Behind a robot wrist's lock, an M6 nut (10 mm across flats, 5.2 mm thick) feeds a turning bolt, and this part houses that nut and the spring behind it. Measured backward from the motor plate's rear face, a 12.6 mm round boss ends at 11 mm and the nut rests on its end; the bolt reaches 27 mm, and the flange adapter's front stands at 52 mm, with an octagonal seat 19.4 mm across flats and 2 mm deep. The plate has two 1.6 mm holes, 12.5 mm above and below the axis. The nut must not turn, must yield 1.5 mm against about 5 N, and must then stop solidly under 250 N and up to 0.9 N m; the spring is 8.4 mm across, 50 mm long when free, with a rate of 0.35 N/mm. A motor leaves 15 mm free beside the axis. Five are needed a year.

The thrust should go straight into the adapter, not through small screws. The sleeve is therefore a 54 mm octagonal column, 19 mm across flats, whose closed end stands on the floor of the adapter's seat.

It is printed in PETG on that closed end, so the stepped pockets open upward. The foot's two ends then hang 6.5 mm out, 51 mm above the bed, and need support. From the mouth come a 12.9 mm bore over the boss, a hexagon 10.4 mm across flats and an 8.9 mm spring bore. The hexagon is 6.7 mm deep for a 5.2 mm nut, which gives the 1.5 mm of float. The nut then lands on the step round the spring bore: with sharp corners it would put 250 N on 24 mm², or 10 MPa. A standard nut's chamfer leaves 16 mm² at best, or 15 MPa. At worst its flat face is only 8.9 mm across, as wide as the spring bore, and just the chamfer bears on the bore's edge. So this stop is to be tested with the nuts that will be used.

A 3 mm floor leaves the spring 34.8 mm long, so it pushes with 15.2 × 0.35 = 5.3 N. The foot, 8 × 32 × 3 mm, takes two countersunk screws. At 25 mm apart they see 0.9 / 0.025 = 36 N each from the nut's torque, before the octagonal seat helps.

The model, in build123d:

```python
"""Tail sleeve. Houses the feed nut and its spring. The nut can give way by a pitch and a half, and then meets the step round the spring bore. The bolt's axis is x; the motor plate's rear face lies at x = -133, and backward is -x."""

from build123d import *

CLEAR = {1.6: 1.8, 2: 2.2, 2.5: 2.7, 3: 3.4, 4: 4.5, 5: 5.5, 6: 6.6}  # clearance holes by thread
LEAD_IN = 0.4
CSK_D = 3.8
NUT_AF = 10
NUT_T = 5.2
BACK_X = -133
SLEEVE_AF, FEED_NUT_X = 19, -144
FEED_FLOAT, FEED_BOSS_D, SLEEVE_FOOT, SLEEVE_SCREW_Z, SLEEVE_FLOOR = 1.5, 12.6, (8, 32, 3), 12.5, 3
FLANGE_X = -197
ADAPTER_T = 12
SLEEVE_SEAT_L = 2
ADAPTER_FRONT = FLANGE_X + ADAPTER_T
SPRING_D = 8.4
SLEEVE_END_X = ADAPTER_FRONT - SLEEVE_SEAT_L
SIDES = (1, -1)


def facing(origin, z_dir):
    """A place whose z looks along z_dir."""
    return Location(Plane(origin, x_dir=(0, 1, 0) if abs(z_dir[0]) == 1 else (0, 0, 1) if z_dir[0] else (1, 0, 0), z_dir=z_dir))


def across_x(x):
    return Plane.YZ.offset(x)


def bore(d, depth):
    """Cutter for a flat-bottomed hole below its place."""
    return Solid.make_cylinder(d / 2, depth, Plane.XY.offset(-depth))


def led_bore(d, depth, lead=LEAD_IN):
    """The same with a chamfer at its mouth."""
    return bore(d, depth) + Solid.make_cone(d / 2, d / 2 + lead, lead, Plane.XY.offset(-lead))


def countersunk(d, head_d, depth):
    return led_bore(d, depth, (head_d - d) / 2)


def cut(tool, *places):
    """Takes the cutter out of the part that is being built, at each place."""
    add([place * tool for place in places], mode=Mode.SUBTRACT)


SLEEVE_SCREWS = [facing((BACK_X - SLEEVE_FOOT[2], 0, side * SLEEVE_SCREW_Z), (-1, 0, 0)) for side in SIDES]

with BuildPart() as sleeve:
    with BuildSketch(across_x(SLEEVE_END_X)):
        RegularPolygon(SLEEVE_AF / 2, 8, major_radius=False, rotation=22.5)
    extrude(amount=BACK_X - SLEEVE_END_X)
    chamfer(sleeve.edges().group_by(Axis.X)[0], LEAD_IN)
    with BuildSketch(across_x(BACK_X)):
        RectangleRounded(*SLEEVE_FOOT[:2], 2)
    extrude(amount=-SLEEVE_FOOT[2])
    mouth = facing((BACK_X, 0, 0), (1, 0, 0))
    cut(led_bore(FEED_BOSS_D + 0.3, BACK_X - FEED_NUT_X) + bore(SPRING_D + 0.5, BACK_X - SLEEVE_END_X - SLEEVE_FLOOR), mouth)
    with BuildSketch(across_x(FEED_NUT_X)):
        RegularPolygon(NUT_AF / 2 + 0.2, 6, major_radius=False)
    extrude(amount=-NUT_T - FEED_FLOAT, mode=Mode.SUBTRACT)
    cut(countersunk(CLEAR[2], CSK_D, SLEEVE_FOOT[2]), *SLEEVE_SCREWS)

result = sleeve.part
```
